A tilting welding head swings on a pivot in a 4 mm steel upright. This part backs the pivot and ends the tilt both ways. Datum: pivot axis and the upright's inside face.

- It is fixed to that face, which is flat for 83 mm to front and rear. Up to about the pivot's height, the upright's edges then bend away from the part at an outside radius of 8 mm.
- A 43.96 mm spigot passes through it. Four M8 screws on a 44 mm square come from outside and thread into it.
- A friction lining, 46.5 to 80 mm in diameter, bears on it exactly 12 mm from the upright. The tilt gear's mesh depends on this distance.
- A stop arm turns 5 to 15 mm from the upright. Its foot sweeps radii 42 to 62 mm, 45° to each side of a nose 30 mm wide that reaches radius 85 mm.
- The nose's centre line must stop 22.5° above horizontal, at front and rear, against 725 N m.
- A bearing block starts 59 mm below the axis.
- 600 a year.

The arm can only be caught outside its foot, so the stops stand between radii 65 and 85 mm. At 75 mm the torque becomes 725 / 0.075 = 9.7 kN. Nose and stop overlap by 7 mm in depth and about 15 mm in length, which gives 9,700 / 105 = 92 MPa, well within S235.

I make the ring and both stops one plate. An 82 mm disc carries the lining and the M8 threads. A bar 27 to 48 mm below the pivot passes under the arm's foot and above the bearing block, and two horns rise from its ends. One outline fixes both stop angles, and the long edge gives plenty of weld. The horns reach 2 mm over the upright's bends, where the gap is at most 8 - √(8² - 2²) = 0.25 mm, and the weld fills it. Inner corners have 5 mm fillets.

It is laser-cut from 15 mm plate and welded on. Welding would spoil the 12 mm that the gear needs, so the face is milled to height afterwards, and the threads are cut last. The 44.5 mm bore clears the spigot.

CAD program (OpenSCAD, mm):

```openscad
// Stop ring. Origin on the pivot axis, in the face that carries the lining; y is up, and the upright's inside face is at z = 12.

$fn = 180;
eps = 0.01;

TILT_RANGE = [-45, 90];
DISC_D = 82;
DISC_SQUARE = 44;
DISC_SCREWS = [for (p = [[1, 1], [-1, 1], [-1, -1], [1, -1]]) p * DISC_SQUARE / 2];
RING_T = 12;
RING_BORE = 44.5;
STOP_ANGLE = 90 - (TILT_RANGE[0] + TILT_RANGE[1]) / 2;  // the arm points up at mid travel, so both horns are alike
STOP_NOSE_W = 30;
STOP_FILLET = 5;
STOP_CORNER = 1;
HORN_RADII = [65, 85];
HORN_BAR_Z = [-27, -48];  // the bar under the pivot ties both horns to the ring

function polar(r, angle) = r * [cos(angle), sin(angle)];

// Points of an arc; skip = 1 leaves out both ends.
function arc(r, from, to, at = [0, 0], skip = 0) =
    let (n = max(2, ceil(abs(to - from) / 360 * $fn)))
    [for (i = [skip : n - skip]) at + polar(r, from + (to - from) * i / n)];

module holes(d, z0, z1, at = [[0, 0]]) {
    for (p = at)
        translate([p[0], p[1], z0 - eps])
            cylinder(d = d, h = z1 - z0 + 2 * eps);
}

// Distance from the pivot and polar angle of each fillet's centre
tip_angle = STOP_ANGLE + TILT_RANGE[0];
bar_top = HORN_BAR_Z[0] + STOP_FILLET;

root_out_r = HORN_RADII[1] - STOP_FILLET;
root_out_a = asin((HORN_BAR_Z[1] + STOP_FILLET) / root_out_r);
tip_out_r = HORN_RADII[1] - STOP_CORNER;
tip_out_a = tip_angle - asin((STOP_NOSE_W / 2 + STOP_CORNER) / tip_out_r);
tip_in_r = HORN_RADII[0] + STOP_FILLET;
tip_in_a = tip_angle - asin((STOP_NOSE_W / 2 + STOP_FILLET) / tip_in_r);
root_in_r = HORN_RADII[0] - STOP_FILLET;
root_in_a = asin(bar_top / root_in_r);
disc_r = DISC_D / 2 + STOP_FILLET;
disc_a = asin(bar_top / disc_r);

// Right side, from the bar's underside around the horn to the disc
side = concat(
    arc(STOP_FILLET, -90, root_out_a, polar(root_out_r, root_out_a)),
    arc(HORN_RADII[1], root_out_a, tip_out_a, skip = 1),
    arc(STOP_CORNER, tip_out_a, tip_angle + 90, polar(tip_out_r, tip_out_a)),
    arc(STOP_FILLET, tip_angle + 90, tip_in_a + 180, polar(tip_in_r, tip_in_a)),
    arc(HORN_RADII[0], tip_in_a, root_in_a, skip = 1),
    arc(STOP_FILLET, root_in_a, -90, polar(root_in_r, root_in_a)),
    arc(STOP_FILLET, -90, disc_a - 180, polar(disc_r, disc_a))
);

module outline() {
    polygon(concat(
        side,
        arc(DISC_D / 2, disc_a, 180 - disc_a, skip = 1),
        [for (i = [len(side) - 1 : -1 : 0]) [-side[i][0], side[i][1]]]
    ));
}

difference() {
    linear_extrude(height = RING_T) outline();
    holes(RING_BORE, 0, RING_T);
    holes(8, 0, RING_T, DISC_SCREWS);
}
```
